Two lead-acid batteries stand end to end in a mobile robot and must not slide when it brakes or rides in a van.

Datum: centre of the pair, on top of the steel chassis plate.
- Batteries: each 181 × 77 × 167 high, 6.3 kg, long sides in line.
- They stand on a 4 mm rubber pad, with foam strips 20 high all round, squeezed to 2.6 mm.
- The chassis has M5 threads at (±60, ±23).
- A 25 mm strap over each battery holds it down. The straps rise through 34 × 6 chassis slots centred at (±90.5, ±46.1).
- Sideways load: 1 g on both batteries, 124 N.
- The batteries are lifted in and out by hand from behind, so keep the sides low.
- Make 300 a year.

The straps hold the batteries down, so this part only has to catch their feet. A shallow tray, 30 mm high, does that, and a battery clears it with a short lift.

It is 2 mm S235, laser-cut and bent up on four sides, then powder coated. The inside is 367.2 × 82.2: two batteries plus 2.6 mm of squeezed foam at each side. The long walls' outer faces line up with the inner edges of the strap slots, so the straps pass close outside them.

The walls stop short of the corners. The blank is then a plain cross with no corner seams to weld. The short end wall is the weak one: 124 N at the foam's middle, 18 mm above the floor, on 74 mm of width gives about 45 MPa at the bend. Four 5.5 mm holes take the chassis screws.

The part in CadQuery (millimetres):

```python
"""Battery box."""

import cadquery as cq

CLEAR = {3: 3.4, 4: 4.5, 5: 5.5, 6: 6.6, 8: 9}  # clearance holes, ISO 273 medium
BATTERY = (181, 77, 167)
BOX_T, BOX_H, BOX_HOLES = 2, 30, (120, 46)
CUSHION = (60, 20, 2.6)  # 4 mm foam, squeezed by a third, takes up the batteries' tolerance
BOX = (2 * BATTERY[0] + 2 * CUSHION[2], BATTERY[1] + 2 * CUSHION[2])


def bent_strip(plane, size, long, t):
    """A sheet bent up at both ends, with size between its walls and inside radii of t."""
    w = size / 2 + t
    return (
        cq.Workplane(plane)
        .moveTo(-w, BOX_H)
        .lineTo(-w, 2 * t)
        .tangentArcPoint((2 * t, -2 * t))
        .lineTo(w - 2 * t, 0)
        .tangentArcPoint((2 * t, 2 * t))
        .lineTo(w, BOX_H)
        .lineTo(w - t, BOX_H)
        .lineTo(w - t, 2 * t)
        .tangentArcPoint((-t, -t))
        .lineTo(-w + 2 * t, t)
        .tangentArcPoint((-t, t))
        .lineTo(-w + t, BOX_H)
        .close()
        .extrude(long, both=True)
    )


t = BOX_T
box = bent_strip("XZ", BOX[0], BOX[1] / 2 - 2 * t, t).union(
    bent_strip("YZ", BOX[1], BOX[0] / 2 - 2 * t, t)
)
holes = (
    cq.Workplane("XY")
    .rarray(*BOX_HOLES, 2, 2)
    .circle(CLEAR[5] / 2)
    .extrude(2 * t, both=True)
)

result = box.cut(holes)
```
